- Fixed axle of a scooter's motor wheel. Datum: tyre mid-plane, outward positive, mm.
- Outer bearing, bore 15: 12 to 23, on a 1 mm shim. Inner bearing, bore 17: −24 to −12, stopped on its outward side. Lip seal for 17: −31 to −25.
- Stator carrier, bore 18: −1 to 11, with a 6 x 6 x 14 key centred at 3.5.
- Hull: 16 H7 seat, supporting from −34.5 inward; first land centred at −37.5. A 44 mm clamp plate, centred at −62.5, presses 6 mm from the axis with 20 kN.
- Three 2.2 mm and six 0.8 mm wires run from the stator, near −6.5, into the hull. A silicone bush, 0.5 mm thick and 7.5 mm long, lines their way into the shaft.
- 540 N at the tyre, 2.5 times that off kerbs; 22 N m of motor reaction.
- 40,000 a year; damp at the seal.

Everything in the wheel hangs on this shaft as a cantilever, so I choose 42CrMo4, turned from both ends and ground on its seats.

A 22 mm collar from −12 to −1 stops the inner bearing on one side and the carrier on the other. Bearing seats are 0.012 mm under size, so the inner rings slide on; the carrier's seat is 0.025 over, for a press.

The wires fill about 14 of the 50 mm² in an 8 mm duct. They enter by a 7.5 x 9 mm window in the collar, where the shaft is thickest. The bush keeps them off its steel edges and leaves 6.5 x 8 mm clear. The duct ends there, so the outboard end stays solid.

A flat 6 mm from the axis takes the clamp plate. Bending is worst where it begins: 540 N × 37.5 mm on about 310 mm³ is 65 MPa, and 163 off a kerb, far below yield. Blackening slows rust.

CAD program (CadQuery, mm):

```python
"""Axle. The clamp's flat and the leads' window face +Y, the key +X."""

import cadquery as cq

HALF_TRACK = 228.5
AXLE_SEAT_D = 16
CLAMP_Y = 166
CLAMP_SIZE = (50, 44)
INNER_BEARING, INNER_BEARING_Z = (17, 40, 12), -24  # 6203
OUTER_BEARING, OUTER_BEARING_Z = (15, 35, 11), 12  # 6202
SHIM = (15, 21, 1)  # DIN 988, between the axle's shoulder and the 6202; picked at assembly for 0.05 to 0.15 of end play
AXLE_SHOULDER = OUTER_BEARING_Z - SHIM[2]
AXLE_END, AXLE_STEP, AXLE_TIP, AXLE_FLAT = -87.5, -33, 23, 6
COLLAR_D, COLLAR_END, CARRIER_SEAT_D = 22, -1, 18
DUCT_D, DUCT_END, WINDOW_W, WINDOW_Z = 8, -3, 7.5, (-11, -2)  # way of the motor's leads
KEY, KEY_Z, KEY_DEPTH = (6, 14), 3.5, 3.5  # parallel key DIN 6885 A
CARRIER_PRESS = 0.025
BEARING_PLAY = 0.012  # g6: the inner rings stand still under the load, and slide on


def half_section(*points):
    """The sketch of a piece that is round about Z, from its corners (r, z)."""
    return cq.Workplane("XZ").polyline(points).close()


INNER_BEARING_END = INNER_BEARING_Z + INNER_BEARING[2]
AXLE_FLAT_Z = (CLAMP_Y - CLAMP_SIZE[1] / 2 - 0.2 - HALF_TRACK, CLAMP_Y + CLAMP_SIZE[1] / 2 + 0.2 - HALF_TRACK)
AXLE_SHANK, AXLE_INNER, AXLE_SEAT, AXLE_OUTER = AXLE_SEAT_D - 0.04, INNER_BEARING[0] - BEARING_PLAY, CARRIER_SEAT_D + CARRIER_PRESS, OUTER_BEARING[0] - BEARING_PLAY
AXLE_INBOARD = [(COLLAR_D, INNER_BEARING_END), (AXLE_INNER, INNER_BEARING_END), (AXLE_INNER, AXLE_STEP + 1), (AXLE_SHANK, AXLE_STEP), (AXLE_SHANK, AXLE_END + 0.6), (AXLE_SHANK - 1.2, AXLE_END)]
AXLE_OUTBOARD = [(COLLAR_D, COLLAR_END), (AXLE_SEAT, COLLAR_END), (AXLE_SEAT, AXLE_SHOULDER - 0.4), (AXLE_SEAT - 0.8, AXLE_SHOULDER), (AXLE_OUTER, AXLE_SHOULDER),
                 (AXLE_OUTER, AXLE_TIP - 0.6), (AXLE_OUTER - 1.2, AXLE_TIP)]

axle = half_section(
    (0, AXLE_TIP), (0, DUCT_END + DUCT_D * 0.18), (DUCT_D / 2, DUCT_END), (DUCT_D / 2, AXLE_END + 0.6), (DUCT_D / 2 + 0.6, AXLE_END),
    *[(d / 2, z) for d, z in AXLE_INBOARD[::-1] + AXLE_OUTBOARD],
).revolve(360, (0, 0), (0, 1))

flat = (
    cq.Workplane("XY", origin=(0, AXLE_FLAT, AXLE_FLAT_Z[0]))
    .box(AXLE_SEAT_D, 5, AXLE_FLAT_Z[1] - AXLE_FLAT_Z[0], centered=(True, False, False))
)
window = (
    cq.Workplane("XZ", origin=(0, 1, sum(WINDOW_Z) / 2))
    .slot2D(WINDOW_Z[1] - WINDOW_Z[0], WINDOW_W, 90)
    .extrude(-COLLAR_D)
)
keyway = (
    cq.Workplane("YZ", origin=(CARRIER_SEAT_D / 2 - KEY_DEPTH, 0, KEY_Z))
    .slot2D(KEY[1], KEY[0], 90)
    .extrude(KEY[0])
)

result = axle.cut(flat).cut(window).cut(keyway)
```
